This part collects the torque of three planet gears in a mower's wheel drive and passes it to the output shaft: 8 N m at peak, both ways, at 42 rpm in grease. Take its front face as datum. The shaft is case-hardened and ends 4.8 mm behind the datum in a knurl on an 8.03 mm blank, with crests 0.15 mm proud. Three hardened needle rollers, 4 mm across and 11.8 mm long, start at the datum on a 9 mm radius, 120 degrees apart. The planets run on them from 5.1 to 12.1 mm behind it, and all three must share the load. A thrust shim of 15.85 mm lies in front. The surrounding ring gear has a 27.7 mm bore. We need 40,000 a year.

At 8 N m each roller carries 8,000 / (3 x 9) = 296 N, held at one end only. With 4.8 mm of grip, the direct load and the tilt add up to about 130 MPa at the mouth of the hole. That suits pre-hardened 42CrMo4, which also lets the harder knurl cut its way in without cracking the bore.

The part is a plain disc, turned from bar: 27 mm across, 5 mm thick, with an 8 mm bore. It clears the ring gear by 0.35 mm all round. The knurl sees about 19 MPa in shear.

The three holes are 3.986 mm, so the rollers press in. They are drilled and reamed in one set-up and held to 0.03 mm in position, because an error there would load one planet more than the others. The rims of disc and bore have 0.3 mm chamfers, which lead the knurl in.

CAD program (CadQuery, mm):

```python
"""Output carrier. Solid steel: at the peak each pin carries 296 N, which is 130 MPa at the mouth of its hole."""

import cadquery as cq

LEAD_IN = 0.3
CARRIER_KNURL_D = 8
MODULE = 0.5
SUN_TEETH, PLANET_TEETH, PLANETS = 15, 21, 3
ORBIT_R = MODULE * (SUN_TEETH + PLANET_TEETH) / 2
OUT_PIN_D = 4
PIN_GRIP = 0.014
OUT_PIN_HOLE = OUT_PIN_D - PIN_GRIP
OUT_CARRIER_T = 5
CARRIER_D = 27

carrier = (
    cq.Workplane("XY")
    .circle(CARRIER_D / 2)
    .circle(CARRIER_KNURL_D / 2)
    .extrude(OUT_CARRIER_T)
    .edges("%CIRCLE")
    .chamfer(LEAD_IN)
    .faces(">Z")
    .workplane(origin=(0, 0, OUT_CARRIER_T))
    .polarArray(ORBIT_R, 0, 360, PLANETS)
    .hole(OUT_PIN_HOLE)
)

result = carrier
```
